The user aims a toy quadcopter's camera with a knob at each side, which is also the camera's pivot. Datum: the camera's middle plane; distances are outward along the tilt axis, in mm.
- Camera housing: side face at 9.5, with a hole 2.72 square right through it, from 7.5 outward. The knob must turn the housing.
- Fixed cheek: from 9.7 to 12.0, with a 4.2 bore. From 10.9 outward the bore opens to 5.7 for a rubber ring, 4 inside and 1 thick, which gives the friction that holds the angle. The ring is in place before the knob goes in, and must stay there.
- A folded arm's motor pod passes at 18.5.
- Torque: up to 50 N·mm through one knob, when the camera is forced against its stop.
- Fingers must grip it without tools.
- 600,000 a year.

One ABS moulding does three jobs along one axis: grip, bearing and key.

The journal is 4 mm in the 4.2 mm bore. It leaves 0.85 mm for the 1 mm ring, a squeeze of 15%. Inboard it ends in a shoulder on the housing's face, which sets how deep the knob goes.

Beyond the shoulder is a key 2.6 mm square and 2.2 mm long. Its end is chamfered to find the hole, where cement holds it. The ring, 6 mm outside, closes to 3.7 mm or a little less inside when it sits in the 5.7 mm recess. A plain square, 3.7 mm across its corners, would scrape it with four sharp edges and might cut it, so the key's four long edges have 0.3 mm chamfers, which leave it 3.28 mm across at most. At 50 N·mm the key sees 50 / (0.208 x 2.6³) = 14 MPa in shear, which ABS bears; the corners that the chamfers take off would carry almost none of it.

A 6 mm collar covers the 5.7 mm recess, 0.05 mm off the cheek, and keeps the ring in. The head is 8.4 mm across with 14 flutes for the fingers. It ends 15.9 mm from the middle plane, clear of the folded arm.

CAD program (FreeCAD, mm):

```python
"""Camera knob. A ribbed knob whose journal carries a friction ring and whose square end is cemented into the housing.

The tilt axis is z, which points outward; z = 0 is the collar's inner face, 12.05 from the camera's middle plane."""

import math
import FreeCAD as App
import Part
from FreeCAD import Vector

HOUSING_W = 19
CHEEK_Y = 9.7
CHEEK_T = 2.3
JOURNAL_D, KNOB_KEY, KNOB_D = 4, 2.6, 8.4
KNOB_SEAT = CHEEK_Y + CHEEK_T + 0.05

collar = Part.makeCylinder(3, 1.2)
grip = Part.makeCylinder(KNOB_D / 2, 2, Vector(0, 0, 1.2))
flutes = []
for i in range(14):
    angle = 2 * math.pi * i / 14
    r = KNOB_D / 2 + 0.3
    flutes.append(Part.makeCylinder(0.6, 2, Vector(r * math.cos(angle), r * math.sin(angle), 1.2)))
grip = grip.cut(flutes)
face = Part.makeCone(2.5 + 0.6 * math.tan(math.radians(60)), 2.5, 0.6, Vector(0, 0, 3.2))
# Grooves across its face
grooves = [Part.makeBox(0.6, KNOB_D, 1, Vector(x - 0.3, -KNOB_D / 2, 3.4)) for x in (-1.7, 0, 1.7)]
face = face.cut(grooves)

shoulder = HOUSING_W / 2 - KNOB_SEAT
journal = Part.makeCylinder(JOURNAL_D / 2, -(shoulder + 0.3), Vector(0, 0, shoulder + 0.3))
journal_end = Part.makeCone(JOURNAL_D / 2 - 0.15, JOURNAL_D / 2, 0.3, Vector(0, 0, shoulder))

# The key's long edges are chamfered, so that it passes the friction ring without scraping it
key_end = shoulder - 2.2
key = Part.makeBox(KNOB_KEY, KNOB_KEY, 2.2, Vector(-KNOB_KEY / 2, -KNOB_KEY / 2, key_end))
key = key.makeChamfer(0.3, [e for e in key.Edges if e.BoundBox.ZLength > 1])
key = key.makeChamfer(0.3, [e for e in key.Edges if abs(e.CenterOfMass.z - key_end) < 0.01])

knob = collar.multiFuse([grip, face, journal, journal_end, key]).removeSplitter()

result = knob
Part.show(result)
```
